- Softens the landing of a spraying drone and keeps its metal skid off the ground.
- Goes over one end of a skid: a round tube, 25 mm outside, with a chamfered tip.
- Measured from the tip, the skid is free for 195 mm; then a clamp begins, 31 mm across round the skid's axis.
- The skid's axis must stand 21 mm above the ground.
- Load: up to 202 N when the drone comes down on one side.
- It must stay on by itself in mud and when rinsed, and a user must be able to replace it by hand.
- 1,200 a year.

A length of foam tube does this job with one cut and no tool of its own. An outside diameter of 42 mm puts the skid's axis at the 21 mm asked for.

The bore is 24.25 mm, 3% under the skid, so the foam grips by its own stretch and needs neither glue nor clip. It can be pulled off when worn. That leaves a wall of about 8.9 mm. On flat ground only 21 - 31 / 2 = 5.5 mm of it can crush on landing, for then the clamp touches down too.

At 175 mm long it stops 20 mm short of the clamp, which gives room to push it fully home. Spread over the tube's width, 202 N makes 202 / (25 x 175) = 0.05 MPa. How far the foam sinks under that, which must stay below 5.5 mm, and how it wears on stubble, has to be tried.

CAD program (FreeCAD, mm):

```python
"""Skid sleeve."""

import FreeCAD as App
import Part
from FreeCAD import Vector

LEG_D = 25
FOAM_D = 42
FOAM_L = 175
FOAM_WALL = (FOAM_D - 0.97 * LEG_D) / 2


def tube(d, wall, length):
    outer = Part.makeCylinder(d / 2, length)
    bore = Part.makeCylinder(d / 2 - wall, length)
    return outer.cut(bore)


def make_skid_sleeve():
    return tube(FOAM_D, FOAM_WALL, FOAM_L)


result = make_skid_sleeve()
Part.show(result)
```
